Air at up to 6.5 bar, on either side, moves this piston 7.15 mm in a small gripper. Heights in mm from the face where the spring presses, at the top of the stroke.
- Bore: oval, 30×24, corners 11; roof at 5.5.
- Lower stop: a fixed boss 14 across, top at −15.1.
- Spring below: 22 outside, 2.4 wire, 205 N at most.
- Stem: a 5.95 mm square, corners about 1.6, top at −3, shoulder at −8. An M4×10 cap screw with a 7×1 sealing washer holds it; no air may pass.
- Seal: 1.78 mm quad ring.
- Two magnets, 4×3, to work switches at x ±2.5, y −16.1.
- The stem alone guides it; the rim must not touch the bore.
- 3,000 a year.

The stem does the guiding, so the rim stays 0.2 mm clear of the bore and only the quad ring touches. I mill it from 7075-T6, with rim, seal groove, hub and socket in one set-up so that they share a centre, then hard anodise it.

The plate is 5 mm thick. That holds a 2.3 mm seal groove and leaves 1.7 mm under the magnet pockets, which sit as near the switches as the groove allows, with 0.85 mm of wall between.

Both stops are built in. A crown 0.5 mm high meets the roof. A 14 mm hub reaches down 7.95 mm, so it lands on the boss after 7.15 mm. A 16.8 mm step above the hub centres the spring, whose inside is 17.2 mm.

The square socket rises into the hub and leaves a 3.2 mm web for the screw to clamp. The screw's head sinks below the crown, on a flat seat for its sealing washer.

CAD program (CadQuery, mm):

```python
"""Piston. The origin is the middle of the face on which the spring bears."""

from math import radians, tan
import cadquery as cq

HEIGHT = 57
DECK_Z = 33.9
LEAD = 0.3
JAW_STROKE = 6
WEDGE_ANGLE = 40
SLOPE = tan(radians(WEDGE_ANGLE))
PISTON_STROKE = JAW_STROKE / SLOPE
WEDGE_H = 9.5
STEM_L = 23
SQUARE = (6, 6, 1.6)
SQUARE_L = 5
WEDGE_TOP = WEDGE_H + STEM_L + SQUARE_L
WEDGE_Z = 8.5
BORE, ROOF_T = (30, 24, 11), 2.5  # length, width and corner of the oval
SEAL_DEPTH = 1.5
SEAL_W = 2.3
PISTON_T, PISTON_PLAY, CROWN_D, CROWN_H, PISTON_SEAL_Z = 5, 0.4, 10.4, 0.5, 2.2
PISTON_Z = HEIGHT - ROOF_T - CROWN_H - PISTON_T
HUB_D, PILOT_D, PILOT_H = 14, 16.8, 2  # the pilot centres the spring
HUB_H = PISTON_Z - DECK_Z - PISTON_STROKE
SOCKET_H = WEDGE_Z + WEDGE_TOP - (PISTON_Z - HUB_H)
BOLT_HOLE_D = 4.2
BOLT_HEAD_D = 7.4
BOLT_SEAT_Z = 0.2
MAGNET_POCKET_D = 4.1
MAGNET_DEPTH = 3.3
MAGNET_Y = -7.6
SLOT_XS = (-2.5, 2.5)


def above(z):
    return cq.Workplane("XY", origin=(0, 0, z))


def grown(oval, by):
    """Length, width and corner of a rounded rectangle, so much larger all round."""
    length, width, corner = oval
    return length + 2 * by, width + 2 * by, corner + by


def block(oval, height, z=0):
    """A rounded rectangle, raised from z."""
    length, width, corner = oval
    return above(z).rect(length, width).extrude(height).edges("|Z").fillet(corner)


piston = block(grown(BORE, -PISTON_PLAY / 2), PISTON_T).faces("|Z").edges().chamfer(LEAD)
seal_z = PISTON_SEAL_Z - SEAL_W / 2
piston = piston.cut(block(BORE, SEAL_W, seal_z).cut(block(grown(BORE, -SEAL_DEPTH), SEAL_W, seal_z)))

# The crown is the stop when closed, the hub when open
piston = piston.union(above(PISTON_T).circle(CROWN_D / 2).extrude(CROWN_H))
for diameter, height in ((PILOT_D, PILOT_H), (HUB_D, HUB_H)):
    piston = piston.union(above(0).circle(diameter / 2).extrude(-height).faces("<Z").edges().chamfer(LEAD))

# Square socket for the stem, and the flat seat of the screw's bonded seal
piston = piston.cut(block(SQUARE, SOCKET_H, -HUB_H))
piston = piston.newObject(piston.faces("<Z").val().innerWires()[0].Edges()).chamfer(LEAD)
piston = (
    piston.copyWorkplane(above(PISTON_T + CROWN_H))
    .cskHole(BOLT_HEAD_D, BOLT_HEAD_D + 2 * LEAD, 90, depth=PISTON_T + CROWN_H - BOLT_SEAT_Z)
    .copyWorkplane(above(PISTON_T + CROWN_H))
    .pushPoints([(0, 0)])
    .hole(BOLT_HOLE_D)
)

piston = (
    piston.copyWorkplane(above(PISTON_T))
    .pushPoints([(x, MAGNET_Y) for x in SLOT_XS])
    .cskHole(MAGNET_POCKET_D, MAGNET_POCKET_D + 2 * LEAD, 90, depth=MAGNET_DEPTH)
)

result = piston
```
